A black ABS guard slides from the front over the end of a linear axis, and its walls stop 2 mm short of the back of the end plate that they surround. This part carries them on to that level in a second colour. The walls form a U, open towards the rail, 64 mm long and 65 mm high outside with 2.5 mm corners and 2 mm thick; along their inner side runs a rebate 1.05 mm wide and 1 mm deep. The end plate inside is 57 mm high and ends 4 mm short of the U's outer end. The lower arm passes close by the rail's end as the guard goes on. Indoors, with no load but handling; 200 a year.

The rim repeats the U of the walls, 2 mm thick and 2 mm high, which brings it level with the plate's back and leaves 2 mm between it and the plate's edges. I print it in orange ABS, which glues well to the guard.

A U this thin bends easily, so it needs guiding along its whole length while the glue sets. A spigot 0.9 mm thick and 0.8 mm high follows the inner side and sits in the rebate, with 0.15 mm left for glue at its side. In depth 0.2 mm is left, as the rebate is 1 mm deep: a spigot of the full 1 mm, printed slightly high, would hold the rim off the walls. The rebate is open to the inside and keeps the arms only from spreading; a strip 61 mm long, set between their ends, keeps them from bending inward until the glue has set. It is printed spigot up, so the visible face lies on the bed.

The ends of the arms have a 1 mm chamfer on their leading edge, so that the lower one does not catch on the rail's end.

The part in build123d (millimetres):

```python
"""Motor cover rim."""

from build123d import *

MOTOR_COVER = (64, 65)
COVER_WALL, COVER_R = 2, 2.5
COVER_LEAD_IN = 1
COVER_RIM_T = 2
SPIGOT_T, SPIGOT_H = 0.9, 0.8  # each rim's spigot sits in a rebate of the walls, which is 1 deep


def cover_walls(length, height, thickness=COVER_WALL, closed=False):
    """The three walls that reach round the end plate, or so much of them from the inside; closed: with the fourth, against the rail's end."""
    back = COVER_WALL - thickness
    with BuildSketch() as walls:
        with Locations((length / 2, 0)):
            RectangleRounded(length - 2 * back, height - 2 * back, COVER_R - back)
            RectangleRounded(length - 2 * COVER_WALL, height - 2 * COVER_WALL, COVER_R - COVER_WALL, mode=Mode.SUBTRACT)
        if not closed:
            Rectangle(2 * COVER_R, height - 2 * COVER_WALL, mode=Mode.SUBTRACT)
    return walls.sketch


def rail_lead_in(z, height):
    """The chamfer on an edge that passes the rail's end."""
    with BuildPart() as wedge:
        with BuildSketch(Plane.XZ), Locations((0, z)):
            Polygon((0, 0), (0, -COVER_LEAD_IN), (COVER_LEAD_IN, 0), align=None)
        extrude(amount=height / 2, both=True)
    return wedge.part


def cover_rim(length, height):
    """It carries the cover's walls on to the back of the end plate; z = 0 lies on the walls."""
    walls, spigot, lead_in = cover_walls(length, height), cover_walls(length, height, SPIGOT_T), rail_lead_in(COVER_RIM_T, height)
    with BuildPart() as rim:
        extrude(walls, COVER_RIM_T, dir=(0, 0, 1))
        extrude(spigot, SPIGOT_H, dir=(0, 0, -1))
        add(lead_in, mode=Mode.SUBTRACT)
    return rim.part


result = cover_rim(*MOTOR_COVER)
```
